- Carries a motor and an idler in a robot's outer arm, and lets two toothed belts be tightened.
- Datum: elbow axis, x toward the tool shaft at x = 175; z = 0 on the bosses under this part.
- Bosses, M4: (20, −43), (130, −44), (132.5, −1).
- Idler housing at (99.7, −20.9): spigot Ø31, four M4 on Ø40 from 45°.
- Motor bracket at (51.6, −25.1): collar Ø29.9, two M4 on Ø46 at 45 and 225°. It must slide 4 mm along x. Its tension screw, in a lug 6 × 9 at x = 22.6, bears on this part's back edge at x = 30, y = −25.1, z = 1.5.
- The whole part must slide 4 mm along x and be pushed off a fixed face at x = 157.5, y = −36, z = 12, with 370 N.
- Other motors, 40 × 40, pass this level at (0, 0) and (65.9, 27.2). So does the tool shaft's bearing flange, Ø64, at (175, 0). The long belt runs past the front at y = −30.5, from z = 21 up. The side wall is at y = −52 near x = 30 and 140, and −56 midway.
- Belt tension is checked by plucking. Indoors.
- 1,200 a year.

Nearly every feature is a hole or slot in one plane, so I laser-cut it from 4 mm DC01 steel, bend one tab and zinc plate it.

- Three slots over the bosses, 4.5 wide, let the plate slide 4 mm and set the long belt. Matching slots for the bracket's collar and screws do the same for the short belt.
- The idler's hole is Ø31.3 and fixed, so the plate carries the idler with it.
- The tab, 12 wide, is tapped M4 for a jack screw that pushes off the fixed face. 370 N acts 10 mm above the plate's middle: 3,700 / (12 × 4² / 6) = 116 N/mm², below the 140 or so at which mild sheet yields.
- Three M4 screws at 3 N m then hold by friction: 3 × 3,750 × 0.15 = 1,700 N.
- The outline steps round both neighbouring motors and the bracket's lug, whose screw pushes on the straight edge at x = 30. A Ø10 window gives access to pluck the short belt.

The model, in OpenSCAD:

```openscad
/* Roll plate. */

$fn = 96;
eps = 0.01;

BELT_PITCH = 3;

function polar(radius, angle, centre = [0, 0]) = centre + radius * [cos(angle), sin(angle)];

function ring(pcd, angles, centre = [0, 0]) = [for (angle = angles) polar(pcd / 2, angle, centre)];

function pitch_radius(teeth) = teeth * BELT_PITCH / (2 * PI);

// Distance between the axes of two pulleys under an endless belt.
function belt_centres(small, large, teeth, steps = 20) =
    steps == 0 ? teeth :
    let (
        r1 = pitch_radius(small),
        r2 = pitch_radius(large),
        lean = asin((r2 - r1) / belt_centres(small, large, teeth, steps - 1))
    )
    (teeth * BELT_PITCH - PI * (r1 + r2) - 2 * lean * PI / 180 * (r2 - r1)) / (2 * cos(lean));

OUTER_LINK = 175;
QUILL_AXIS = [OUTER_LINK, 0];
CLEAR_4 = 4.5;
MOTOR_PLATE = 4;
MOTOR_PILOT = 30;
MOTOR_PCD = 46;
MOTOR_ANGLES = [135, 315];
SHORT_BELT = [18, 60, 74];
LONG_BELT = [18, 62, 94];
SHORT_BELT_ANGLE = 185;
LONG_BELT_ANGLE = 195.5;
IDLER_AXIS = polar(belt_centres(LONG_BELT[0], LONG_BELT[1], LONG_BELT[2]), LONG_BELT_ANGLE, QUILL_AXIS);
ROLL_AXIS = polar(belt_centres(SHORT_BELT[0], SHORT_BELT[1], SHORT_BELT[2]), SHORT_BELT_ANGLE, IDLER_AXIS);
BELT_TRAVEL = 4;  // length that the slots allow
ROLL_PLATE_Z = 30;
ROLL_BOSSES = [[20, -43], [130, -44], [132.5, -1]];
ROLL_PLATE = [[13, -47], [30, -49], [70, -52], [110, -52], [139, -49], [139, 6], [92, 6], [76, -2], [30, -2], [30, -33], [13, -38]];
ROLL_PLATE_FRONT = max([for (p = ROLL_PLATE) p[0]]);
ROLL_TAB_Y = [-44, -32];
ROLL_TAB_H = 22;
ROLL_JACK = [157.5, -36, 42];
ROLL_WINDOW = [79, -44];  // to pluck the short belt
ROLL_WINDOW_D = 10;
ROLL_SCREW_ANGLES = [for (angle = MOTOR_ANGLES) -angle];
ROLL_MOTOR_SCREWS = ring(MOTOR_PCD, ROLL_SCREW_ANGLES, ROLL_AXIS);
CARTRIDGE_SPIGOT = 31;
CARTRIDGE_PCD = 40;
CARTRIDGE_ANGLES = [45 : 90 : 315];
CARTRIDGE_SCREWS = ring(CARTRIDGE_PCD, CARTRIDGE_ANGLES, IDLER_AXIS);
HOLE_PLAY = 0.3;  // added to the laser-cut hole for the idler's spigot and the slot for the bracket's collar

upright = ROLL_PLATE_FRONT + 1.5 * MOTOR_PLATE;

module slots(spots, width) {
    for (p = spots)
        translate(p)
            hull()
                for (x = [-1, 1] * BELT_TRAVEL / 2)
                    translate([x, 0])
                        circle(d = width);
}

module circles(spots, d) {
    for (p = spots)
        translate(p)
            circle(d = d);
}

module roll_plate_flat() {
    difference() {
        offset(r = -3) offset(delta = 3)
            offset(r = 3) offset(delta = -3)
                polygon(ROLL_PLATE);
        slots([ROLL_AXIS], MOTOR_PILOT + HOLE_PLAY);
        slots(concat(ROLL_BOSSES, ROLL_MOTOR_SCREWS), CLEAR_4);
        circles([IDLER_AXIS], CARTRIDGE_SPIGOT + HOLE_PLAY);
        circles(CARTRIDGE_SCREWS, CLEAR_4);
        circles([ROLL_WINDOW], ROLL_WINDOW_D);
    }
}

// Tab bent up from the plate's front at an inner radius of one thickness.
module bent_tab() {
    t = MOTOR_PLATE;
    bend = [upright - 1.5 * t, 2 * t];
    translate([0, ROLL_TAB_Y[1], 0])
        rotate([90, 0, 0])
            linear_extrude(ROLL_TAB_Y[1] - ROLL_TAB_Y[0])
                polygon(concat(
                    [[ROLL_PLATE_FRONT - 1, 0]],
                    [for (i = [0 : 24]) polar(2 * t, -90 + i * 90 / 24, bend)],
                    [[upright + t / 2, ROLL_TAB_H], [upright - t / 2, ROLL_TAB_H]],
                    [for (i = [0 : 24]) polar(t, -i * 90 / 24, bend)],
                    [[ROLL_PLATE_FRONT - 1, t]]
                ));
}

difference() {
    union() {
        linear_extrude(MOTOR_PLATE)
            roll_plate_flat();
        bent_tab();
    }
    translate([upright, ROLL_JACK[1], ROLL_JACK[2] - ROLL_PLATE_Z])
        rotate([0, 90, 0])
            cylinder(d = 4, h = 2 * MOTOR_PLATE + eps, center = true);
}
```
